A phone holder grips its phone between a left and a right jaw, 200,000 jaws a year in all, and each new mould weighs on the cost. The datum is the face that meets the clamp body, with depth counted from the clamp's back. The jaw rides on two 2 mm steel rods with knurled ends, at a depth of 3.5 mm: at heights ±6.8 on the right, ±12 on the left. The phone's back lies at a depth of 8.8 mm, and the phone is up to 12 mm thick. Two soft pads, 13.2 x 6.6 mm and 1.4 thick, touch its edge in the plane of the datum face; each has a stem 10 x 3.8 mm and 4 long. The springs pull with up to 18 N. When shut, the jaw may enter a pocket in the clamp's end, 6.4 x 3.2 mm, at depths of 1.5 to 4.7. The phone must not slip out forward.

One ABS moulding with all four rod holes serves both sides: it is symmetrical top to bottom, and each side uses its own pair. That saves a mould.

Two fingers carry the pads at heights ±17.2 mm, far enough apart to keep the phone from rocking. They are set back by 1.4 mm so that the pads end in the datum plane, and hooks at a depth of 23 mm stand 0.6 mm over the pads in front of the phone.

The pads press at a depth of 16.1 mm, 12.6 mm from the rods, so 18 N bends the joint with 230 N mm, half on each rod. The rods are pressed in to a depth of 5.5 mm and grip over about 5, where the pressure on the plastic peaks near 14 MPa. The holes are cored, with draft, and need no tapping.

The jaw is 44 mm high, 26 deep and 8.4 wide, hollowed to walls of about 1.9 mm. Some places stay thicker: the finger tips, in front of the pockets for the pads' stems, are solid for 4.9 mm, and the fingers' roots, behind those pockets, for 3.9. Together with the back wall, the blocks round the rods are 5.7 mm thick and the tongue's root 4.6. All of these may show sink marks, so the first mouldings must be looked at there. It draws along the rods, and parts at a seam round its side. A 3 mm tongue enters the clamp's pocket.

CAD program (FreeCAD, mm):

```python
"""Jaw. Drawn with z outward along the rods, x toward the phone's screen and y along its edge; both jaws are one moulding, with all four rod holes."""

from math import radians, tan

import FreeCAD as App
import Part
from FreeCAD import Vector

DRAFT, SHUT_OFF = 0.7, 3.5  # of moulded walls, posts and holes, and of windows where steel shuts on steel
CLAMP_H = 31
ROD_D, ROD_Y, ROD_OUTER, ROD_INNER = 2, 3.5, 12, 6.8
ROD_GRIP = 5.5
ROD_PRESS = 0.05
RODS = [(1, ROD_INNER), (1, -ROD_INNER), (-1, ROD_OUTER), (-1, -ROD_OUTER)]  # the side of its jaw, and its height
TONGUE_Y, TONGUE_T, TONGUE_H, TONGUE_L = 1.7, 2.8, 6, 3
JAW_SIDE = [(0, 15), (8.8, 22), (26, 21), (26, 12.3), (16, 8.2)]
JAW_W, JAW_WALL, JAW_BACK, JAW_RIM = 8.4, 1.9, 8.6, 2.8
JAW_CROWN_R, JAW_CROWN_Y = 120, 7  # the outer face curves in toward the finger tips
JAW_CORNER, JAW_EDGE, JAW_SEAM, JAW_BEVEL = 1.5, 1.1, 2, 10  # inside the seam that runs round it, the wall leans in by that angle
FINGER_Z, FINGER_X, FINGER_HOOK, FINGER_HOOK_Y = 13.3, 1.4, 0.6, 23
PAD_Y = 16.1
PAD_Z = 17.2
PAD_STEM_L = 10
PAD_STEM_W = 3.8


def post(d, tip, root, draft=DRAFT):
    """A round post or cored hole, d across at height tip, that widens by its draft toward height root."""
    length = abs(root - tip)
    wide = d / 2 + length * tan(radians(draft))
    return Part.makeCone(d / 2, wide, length, Vector(0, 0, tip), Vector(0, 0, root - tip))


def lead_in(d, mouth, way, size=0.3):
    """The chamfer at the mouth of a hole of diameter d; way says where the hole goes."""
    return post(d - 0.2, mouth + way * (size + 0.1), mouth, 45)


def rounded_wire(corners, radius, inset, height):
    """The counterclockwise outline with its corners rounded by radius, then drawn in by inset."""
    points = [Vector(x, y, height) for x, y in corners]
    arcs = []
    for i, corner in enumerate(points):
        before = corner - points[i - 1]
        after = points[(i + 1) % len(points)] - corner
        n1 = Vector(before.y, -before.x, 0).normalize()
        n2 = Vector(after.y, -after.x, 0).normalize()
        turn = 1 if before.cross(after).z > 0 else -1  # -1 at an inner corner
        centre = corner - (n1 + n2) * (turn * radius / (1 + n1.dot(n2)))
        reach = turn * radius - inset
        middle = (n1 + n2).normalize()
        arcs.append((centre + n1 * reach, centre + middle * reach, centre + n2 * reach))
    edges = []
    for i, arc in enumerate(arcs):
        edges.append(Part.LineSegment(arcs[i - 1][2], arc[0]).toShape())
        edges.append(Part.Arc(*arc).toShape())
    return Part.Wire(edges)


def drafted(corners, radius, root, tip, draft=DRAFT):
    """A wall or pocket with the rounded outline at height root, that narrows by its draft toward height tip."""
    inset = abs(tip - root) * tan(radians(draft))
    return Part.makeLoft([rounded_wire(corners, radius, 0, root), rounded_wire(corners, radius, inset, tip)], True, True)


def box_corners(x, y):
    return [(x[0], y[0]), (x[1], y[0]), (x[1], y[1]), (x[0], y[1])]


def both_sides(edge):
    return [(x, -y) for x, y in edge] + edge[::-1]


def jaw_crown(inset):
    """What lies under a jaw's curved outer face, drawn in by inset."""
    crown = Part.makeCylinder(JAW_CROWN_R - inset, 2 * CLAMP_H, Vector(0, 0, -CLAMP_H))
    crown.rotate(Vector(0, 0, 0), Vector(1, 0, 0), 90)
    crown.translate(Vector(JAW_CROWN_Y, 0, JAW_W - JAW_CROWN_R))
    return crown


def jaw_mouth():
    """The room between a jaw's two fingers, as deep as the rim round its notch."""
    return drafted(box_corners((JAW_BACK, JAW_SIDE[2][0] + 4), (-FINGER_Z, FINGER_Z)), 1.2, -FINGER_HOOK, JAW_RIM, SHUT_OFF)


floor, under = JAW_W - JAW_WALL, -FINGER_HOOK - 1
jaw_outline = both_sides(JAW_SIDE)
trough = both_sides([(JAW_WALL, JAW_SIDE[0][1] - 0.9), (JAW_BACK - 1.4, JAW_SIDE[1][1] - 3.7)])
notch_x, notch_y = JAW_SIDE[-1]
web = both_sides([(JAW_BACK + 0.5, FINGER_Z - 0.5), (notch_x + 2, FINGER_Z - 0.5), (notch_x + 2, notch_y + 2.6), (notch_x - 1.6, notch_y + 1.1)])

pockets = [drafted(web, 0.7, JAW_RIM, JAW_W, 1)]
for y in (-PAD_Z, PAD_Z):  # for the pads' stems
    stem = drafted(box_corners((-PAD_STEM_L / 2, PAD_STEM_L / 2), (-PAD_STEM_W / 2, PAD_STEM_W / 2)), 0.8, FINGER_X, JAW_W)
    stem.translate(Vector(PAD_Y, y, 0))
    pockets.append(stem)
pockets = [pocket.common(jaw_crown(JAW_WALL)) for pocket in pockets]

jaw = drafted(jaw_outline, JAW_CORNER, JAW_SEAM, JAW_W + 1, 1)
jaw = jaw.common(jaw_crown(0))
jaw = jaw.makeFillet(JAW_EDGE, max(jaw.Faces, key=lambda face: face.CenterOfMass.z).Edges)
jaw = jaw.fuse(drafted(jaw_outline, JAW_CORNER, JAW_SEAM, -FINGER_HOOK, JAW_BEVEL)).removeSplitter()

# each finger is set back for its pad, behind a hook
setback = [(-1, under), (FINGER_HOOK_Y + 1, under), (FINGER_HOOK_Y, FINGER_X), (JAW_BACK + 0.6, FINGER_X), (JAW_BACK - 0.2, 0), (-1, 0)]
setback = Part.makePolygon([Vector(x, -CLAMP_H, z) for x, z in setback + setback[:1]])
jaw = jaw.cut(Part.Face(setback).extrude(Vector(0, 2 * CLAMP_H, 0)))
jaw = jaw.cut(jaw_mouth())
for pocket in pockets:
    jaw = jaw.cut(pocket)
jaw = jaw.cut(drafted(trough, 0.6, 0, floor, 1)).removeSplitter()

for side in (-1, 1):
    seats = sorted((side * (ROD_INNER - 2.2), side * (ROD_OUTER + 2.9)))
    jaw = jaw.fuse(drafted(box_corners((JAW_WALL - 0.4, ROD_Y + 2.2), seats), 0.8, floor, 0.3, 1)).removeSplitter()

for _, y in RODS:  # cored
    place = Vector(ROD_Y, y, 0)
    jaw = jaw.cut(post(ROD_D - ROD_PRESS, ROD_GRIP, 0, 0.55).translated(place))
    jaw = jaw.cut(lead_in(ROD_D, 0.3, 1).translated(place))

tongue = box_corners((TONGUE_Y - 0.1, TONGUE_Y + TONGUE_T + 0.1), (-TONGUE_H / 2 - 0.1, TONGUE_H / 2 + 0.1))
jaw = jaw.fuse(drafted(tongue, 0.5, floor, -TONGUE_L)).removeSplitter()
jaw = jaw.makeChamfer(0.35, min(jaw.Faces, key=lambda face: face.CenterOfMass.z).Edges)

result = jaw
Part.show(result)
```
